Wanted: the pin for a tailgate hinge on a small tipping cart.

The hinge has two curled knuckles side by side, each 45 mm long, with 0.5 mm of play allowed for each. Their bores are 12.3 mm and their outsides 18.3 mm. The pin lies level, and the gate swings about it through 198° by hand, many times a day, in grit and rain.

If the bed is tipped with the gate still shut, the load pushes across the pin with about 1.4 kN where the two knuckles meet. The pin must not work its way out, yet a fitter should be able to remove it in a minute with a screwdriver. Neither end may catch on the load as it slides out, so keep them within the knuckles' outline. Two per cart makes 600 a year.

It is a plain headed pin turned from C45 bar, 12 mm in diameter for an easy 0.3 mm of play in the bores. Curled knuckles are never quite round, and grit needs somewhere to go. The shear is only 1,400 ÷ 113 = 12 MPa, so the bores set the diameter and strength doesn't.

The head is 16 mm across and 2 mm thick, wide enough to stop at the knuckle and still inside its 18.3 mm outline. Under it the shank runs 91 mm, the two knuckles and their play. Then comes an 8 mm groove, 1.05 mm wide, for a standard E-clip that a screwdriver pushes off. A 3 mm tail with a chamfer guides the pin in and backs the groove.

Zinc plating keeps it from rusting into the hinge.

The model, in OpenSCAD:

```openscad
// Gate pin.

$fn = 96;

LEAF_W = 45;
GATE_PIN_D = 12;
KNUCKLE_GAP = 0.5;
GATE_PIN_GRIP = 2 * LEAF_W + 2 * KNUCKLE_GAP;
GATE_CLIP = [8, 16, 1, 6.6];

// A headed pin along +z with a groove for its clip.
function pin_section(d, head, head_h, grip, groove, groove_w, tail) =
    let (r = d / 2, end = grip + groove_w + tail)
    [
        [0, -head_h],
        [head / 2 - 0.5, -head_h],
        [head / 2, 0.5 - head_h],
        [head / 2, 0],
        [r, 0],
        [r, grip],
        [groove / 2, grip],
        [groove / 2, grip + groove_w],
        [r, grip + groove_w],
        [r, end - 1],
        [r - 1, end],
        [0, end]
    ];

GATE_PIN_SECTION = pin_section(GATE_PIN_D, 16, 2, GATE_PIN_GRIP, GATE_CLIP[0], 1.05, 3);

rotate_extrude()
    polygon(GATE_PIN_SECTION);
```
